Any blown fuse, a trip coil or a hand knob must release a 12 kV switch by turning one common shaft through 30°. It runs in two 16 mm bearings, 15 mm long, whose inner faces are 650 mm apart; measured from the front one's inner face, a 16 mm bush lies 115.5 to 122 mm ahead, a coil lever with a 16 mm bore 102 to 114 mm ahead, and a knob with a 16 mm bore, 11 mm deep, starts 187 mm ahead, while three mild-steel fuse levers, 8 mm thick with 20.2 mm bores, are centred 143, 353 and 563 mm behind. The shaft enters sideways through 17 mm slots in the bearings' 5 mm plates; the coil gives 80 N x 35 mm = 2.8 N·m, the air is damp, and 600 are needed yearly.

One shaft has to collect five possible trip signals, so it is 863 mm long and reaches from the knob to the rear bearing. I make it from 20 mm bright bar in S235, which lets the three fuse levers be welded on.

Between the bearings the bar keeps its drawn 20 mm surface; only the ends are turned, to 15.95 mm. This leaves a 2 mm shoulder at each end. The shoulders stand 649.4 mm apart and locate the shaft between the bearings with 0.6 mm of play. The turned ends start 0.3 mm short of the plates' inner faces, so they pass the 17 mm slots, which the 20 mm body could not.

Two parallel 4 mm cross holes, 108 and 192 mm ahead of the front bearing's inner face, take spring pins for coil lever and knob. At 2.8 N·m each side of a pin carries 2.8 / 0.016 = 175 N. The shaft is zinc plated after its levers are welded on.

The model, in build123d:

```python
"""Trip shaft, along Y with its knob end toward -Y; the front bearing's inner face is at y = 170."""

from build123d import *

def grid(xs, ys, centre=(0, 0)):
    return [Vector(centre) + (x, y) for x in xs for y in ys]


PLATE = 5
LEVER_T = 12
PLAY = 0.05
HEIGHT = 2250
CENTRE_Y = 495
CHEEK_IN = 325
CHEEK_BACK = CENTRE_Y + CHEEK_IN + PLATE
BODY_FROM, BODY_TO = CENTRE_Y - CHEEK_IN + 0.3, CENTRE_Y + CHEEK_IN - 0.3
SMALL_SHAFT = 20
SMALL_JOURNAL = 16
FLANGE_T = 10
SHAFT_END = CHEEK_BACK + FLANGE_T + 1
KNOB_Y = -17
CAM_Y = 68
LEVER_Y = 81
REAR_PLATE_Y = 102
CRANK_Y = 127
OPEN_LEVER_Y = REAR_PLATE_Y + LEVER_T + 1
ROCKER_Y = SHAFT_END + LEVER_T
PLANES = {"x": (Plane.YZ, 1), "y": (Plane.XZ, -1), "z": (Plane.XY, 1)}
ORIGIN = Vector(0, 0)


def circles(d, *centres):
    with BuildSketch() as sketch:
        with Locations(*centres or [ORIGIN]):
            Circle(d / 2)
    return sketch.sketch


def outline(*corners, r=0):
    corners = [Vector(corner) for corner in corners]
    if sum(a.cross(b).Z for a, b in zip(corners, corners[1:] + corners[:1])) < 0:
        corners.reverse()
    with BuildSketch() as sketch:
        Polygon(*corners, align=None)
        if r:
            fillet(sketch.vertices(), r)
    return sketch.sketch


def pad(sketch, axis, start, end, mode=Mode.ADD):
    """Extrudes a sketch between two places on an axis."""
    plane, sign = PLANES[axis]
    extrude(plane.offset(sign * min(start, end)) * sketch, amount=abs(end - start), dir=plane.z_dir * sign, mode=mode)


def cut(sketch, axis="z", start=-HEIGHT, end=HEIGHT):
    pad(sketch, axis, start, end, Mode.SUBTRACT)


def turned(*profile, axis="z", mode=Mode.ADD):
    """Revolves a profile of (diameter, place along the axis)."""
    section = outline(*((d / 2, place) for d, place in profile))
    revolve(Plane.XZ * section if axis == "z" else section, Axis.Z if axis == "z" else Axis.Y, mode=mode)


def tip(d, end, way, chamfer_size=0.5):
    """A chamfered end, from the flank to the axis."""
    return [(d, end - way * chamfer_size), (d - 2 * chamfer_size, end), (0, end)]


def cross_holes(d, *places):
    """For the spring pins; they all lie along X."""
    cut(circles(d, *grid(places, (0,))), "x")


KNOB_PIN_Y = KNOB_Y - 5
CRANK_PIN_Y, CAM_PIN_Y, LEVER_PIN_Y, OPEN_PIN_Y, REAR_PIN_Y = (y - LEVER_T / 2 for y in (CRANK_Y, CAM_Y, LEVER_Y, OPEN_LEVER_Y, ROCKER_Y))

d = SMALL_JOURNAL - PLAY
with BuildPart() as piece:
    turned(*tip(d, KNOB_Y - 10, -1)[::-1], (d, BODY_FROM), (SMALL_SHAFT, BODY_FROM), (SMALL_SHAFT, BODY_TO), (d, BODY_TO), *tip(d, SHAFT_END, 1), axis="y")
    cross_holes(4, KNOB_PIN_Y, CAM_PIN_Y)

result = piece.part
```
